The yoke that carries a vacuum oven's door turns on two short pins, one above and one below. Each joins an arm of the yoke to an ear of the fixed bracket. Distances count from the arm's outer face, outward.

- Arm: steel, 9.53 mm thick, with a 9 mm hole. The pin must stay fixed in it and not stand out on its inner side.
- Thrust washer: 1.52 mm thick, 10.1 mm bore, loose between arm and ear.
- Ear: from 2.0 to 10.0 mm, with a 10 mm eye in which the pin turns.
- Yoke and bracket are already in place when the pin goes in from outside.
- Load: 1,250 N sideways in the ear, with the clamp overtightened.
- Motion: by hand, up to 228°, many times a day, without rust on the running surface.
- 800 a year.

Since the pin goes in from outside, all but its head must pass the eye. That gives a stepped shape, turned in one piece.

The inner end is 9.03 mm, a press fit in the arm's 9 mm hole, and 9.53 mm long, so it ends flush. A 0.5 mm chamfer starts it. The journal is 9.85 mm and runs with 0.15 mm of play in the eye. The step between them seats on the arm and sets the depth.

The journal is 10.5 mm long, so with the yoke midway the head is 0.5 mm off the ear and can't clamp it. The head, 13 mm wide and 2 mm thick, covers the eye and gives the press a flat face.

The load acts 6 mm from the arm. At the step the stress is 1250 × 6 / (π × 9.03³ / 32) = 104 MPa, which stainless 303 bears. It also turns easily, and its running surface needs no paint against rust.

The model, in build123d:

```python
"""Hinge pin. Its journal runs in the bracket's ear, its knurled end is pressed into the yoke. Origin: the shoulder between them."""

from build123d import *

EDGE = 0.5
YOKE_T = 9.53
YOKE_UP = 152.5
BRACKET_T = 7.94
THRUST_T = 1.52
HINGE_PLAY = 0.5
BRACKET_UP = YOKE_UP + THRUST_T + HINGE_PLAY + BRACKET_T
HINGE_PIN_D, HINGE_EYE_D, HINGE_HEAD_D, HINGE_HEAD_H, HINGE_HEAD_EDGE = 9, 10, 13, 2, 1
PRESS = 0.03
LOOSE_RUN = 0.15
UP = (Align.CENTER, Align.CENTER, Align.MIN)


def half_section(*points):
    """Radii and heights of a round piece, to revolve about z."""
    return Face(Wire.make_polygon([(r, 0, z) for r, z in points]))


def chamfered_end(d, height, way, edge=EDGE):
    """Radii and heights of a round piece's end, from its face at that height upward (1) or downward (-1)."""
    return [(d / 2 - edge, height), (d / 2, height + way * edge)]


JOURNAL_L = BRACKET_UP - YOKE_UP + HINGE_PLAY
HINGE_PIN_SHANK = [*chamfered_end(HINGE_PIN_D + PRESS, -YOKE_T, 1), ((HINGE_PIN_D + PRESS) / 2, 0),
                   ((HINGE_EYE_D - LOOSE_RUN) / 2, 0), ((HINGE_EYE_D - LOOSE_RUN) / 2, JOURNAL_L), (HINGE_HEAD_D / 2, JOURNAL_L)]

with BuildPart() as pin:
    revolve(half_section((0, -YOKE_T), *HINGE_PIN_SHANK, (0, JOURNAL_L)))
    with Locations((0, 0, JOURNAL_L)):
        Cylinder(HINGE_HEAD_D / 2, HINGE_HEAD_H, align=UP)
    chamfer(pin.edges().group_by(Axis.Z)[-1], HINGE_HEAD_EDGE)

result = pin.part
```
